Joins a fuse clip to the outgoing wire lug on one flat shelf of a moulded switch base. The product has two, laid out as mirror images.

- Current: 30 A continuous, under 4 A/mm² in free sections.
- Datum: the clip's M4 screw. The lug's M4 screw is at x = 15, y = -3; the lug is 11 x 11 mm.
- A rib that rejects wrong fuses stands on the shelf from y = -2.25 downward, out to x = 9.4 on both sides. A notch in it, at least 10 mm wide about x = 0, is open down to y = -6.95.
- The shelf ends at y = 4.94.
- From x = 15.7 outward, a wall stands at y = 2.66.
- Damp air; 120,000 a year.

Both screws are on one level, so the strap can stay flat. A flat part can be turned over, and one stamping then serves both mirrored positions. It is 1.2 mm ETP copper, pierced, blanked and tinned.

The outline follows the obstacles. Under the clip, a tongue 9.6 mm wide drops into the rib's notch to y = -4.9, which gives the clip more to sit on. The strap then passes between the rib and the shelf's edge. This neck runs from y = -2.15 to 4.9, so it is 7.05 mm wide. At 8.5 mm² it carries 3.5 A/mm², the tightest free section, and it uses nearly all the room there is.

Under the lug it widens to a pad 10.4 mm square, just inside the lug's outline. The corner between neck and pad is cut on a slant to miss the wall. Both screw holes are 4.2 mm.

One corner is sharper than the rest. Where the tongue meets the neck, at x = 4.8, the outline's usual 0.6 mm radius would overlap the corner of the rib's notch by 0.04 mm. The inside radius there is 0.3 mm, which clears the rib by 0.08 mm.

The model, in build123d:

```python
"""Load strap. From the clip's screw, round the rejection rib, to the lug."""

from build123d import *

STRAP_T = 1.2
FUSE_L = 50.8
FUSE_Y = 6
GROOVE_AT = 3
GROOVE_D = 10
REJECT_T = 2.3
GROOVE_Y = FUSE_Y - FUSE_L / 2 + GROOVE_AT
CLIP_Y = (FUSE_Y - 19, FUSE_Y + 19)
SEAT_PLAY = 0.1
LOAD_LEG = (GROOVE_Y + REJECT_T / 2 + SEAT_PLAY - CLIP_Y[0], 4.9)  # the neck's edges in y, between the rib and the shelf's edge
SCREW_HOLE = 4.2
LOAD_Y = -16
LOAD_OFF = 15
LUG = 11

(low, high), pad, y, w = LOAD_LEG, GROOVE_D / 2 - 0.2, LOAD_Y - CLIP_Y[0], LUG / 2 - 0.3
with BuildPart() as strap:
    with BuildSketch():
        with BuildLine():
            FilletPolyline((-pad, -high), (pad, -high), (pad, low), (LOAD_OFF - w, low), (LOAD_OFF - w, y - w), (LOAD_OFF + w, y - w),
                           (LOAD_OFF + w, y + w), (LOAD_OFF, y + w), (LOAD_OFF - 1, high), (-pad, high), radius=[0.6] * 2 + [0.3] + [0.6] * 7, close=True)  # 0.3 clears the corner of the rib's notch
        make_face()
        with Locations((0, 0), (LOAD_OFF, y)):
            Circle(SCREW_HOLE / 2, mode=Mode.SUBTRACT)
    extrude(amount=STRAP_T)

result = strap.part
```
